- Pivot between a printed lever and the end of a push rod. The lever swings on it; the rod's end must not turn on it.
- Datum: pin axis, zero at the inner face of a 0.5 mm steel washer, outward positive.
- Outward of the washer is the rod's end: nylon, 5 mm thick, threaded M3 right through. Nothing may stand out of it.
- Inward is the lever: ABS, 4.5 mm thick, with a 4 mm reamed hole. It needs 0.15 mm of play at each face.
- Some levers are 6.5 mm thick and have a 5.6 mm recess, 2 mm deep, round the hole's inner side, which leaves the same 4.5 mm for the pin; a tool reaches the pin only from there.
- Load: 44 N on the rod, 3 mm outward of zero.
- 320 a year, indoors.

A shoulder screw does both jobs: its shoulder clamps the washer to the rod's end, and its plain length is the bearing. Nylon creeps, so the clamping force fades and the swinging lever could then unscrew the pin. A cyanoacrylate threadlocker, wicked in from the nylon's outer face once the pin is tight, locks the thread.

That length is 4.8 mm, the lever's 4.5 mm plus 0.15 mm at each face, so tightening the pin can never pinch the lever. The diameter is 3.95 mm, for 0.05 mm of play. The head is 5 mm across and 1.2 mm thick and drops into the recess. Its 2 mm hex socket runs on into the journal, since the head alone is too thin for a key.

The M3 thread ends 5.3 mm from the shoulder, 0.2 mm inside the nylon's outer face. An undercut of 2.3 mm lets the shoulder seat fully. It is the weakest section: 44 N × 3 mm over 1.19 mm³ gives 110 MPa, which stainless 303 carries with room to spare. The pin is turned from bar and its socket broached.

The model, in build123d:

```python
"""Rod pin. The shoulder is at z = 0, and the thread points to +z."""

from build123d import *

LEAD = 0.3  # lead-in chamfers
PLAY = 0.05  # clearance of a running or sliding fit, taken off the pin or shaft
END_PLAY = 0.15  # at each face of the lever, set by the turned length of the pin
M3 = 3
LEVER_T = 4.5
ROD_PIN_D, ROD_PIN_END = 4, 5.3  # a shoulder screw, M3, that clamps a washer to the rod's end and runs in the lever
ROD_JOURNAL = LEVER_T + 2 * END_PLAY
UNDERCUT_D, UNDERCUT_W = 2.3, 1.1  # where its thread ends
ROD_HEAD_D = 5
ROD_HEAD_T = 1.2
ROD_PIN_KEY, ROD_PIN_SOCKET, ROD_PIN_DRILLED = 2, 2.2, 3

top = -ROD_JOURNAL - ROD_HEAD_T
with BuildPart() as pin:
    with BuildSketch(Plane.XZ):
        Polygon((0, top), (ROD_HEAD_D / 2, top), (ROD_HEAD_D / 2, -ROD_JOURNAL), ((ROD_PIN_D - PLAY) / 2, -ROD_JOURNAL), ((ROD_PIN_D - PLAY) / 2, 0),
                (UNDERCUT_D / 2, 0), (UNDERCUT_D / 2, UNDERCUT_W), (M3 / 2, UNDERCUT_W), (M3 / 2, ROD_PIN_END), (0, ROD_PIN_END), align=None)
    revolve(axis=Axis.Z)
    chamfer(pin.edges().filter_by(GeomType.CIRCLE).sort_by(Axis.Z)[-1], LEAD)
    with BuildSketch(Plane.XY.offset(top)):
        RegularPolygon(ROD_PIN_KEY / 2, 6, major_radius=False)
    extrude(amount=ROD_PIN_SOCKET, mode=Mode.SUBTRACT)
    with Locations(Plane.YX.offset(-top)):
        Hole(ROD_PIN_KEY / 2 - 0.025, ROD_PIN_DRILLED)

result = pin.part
```
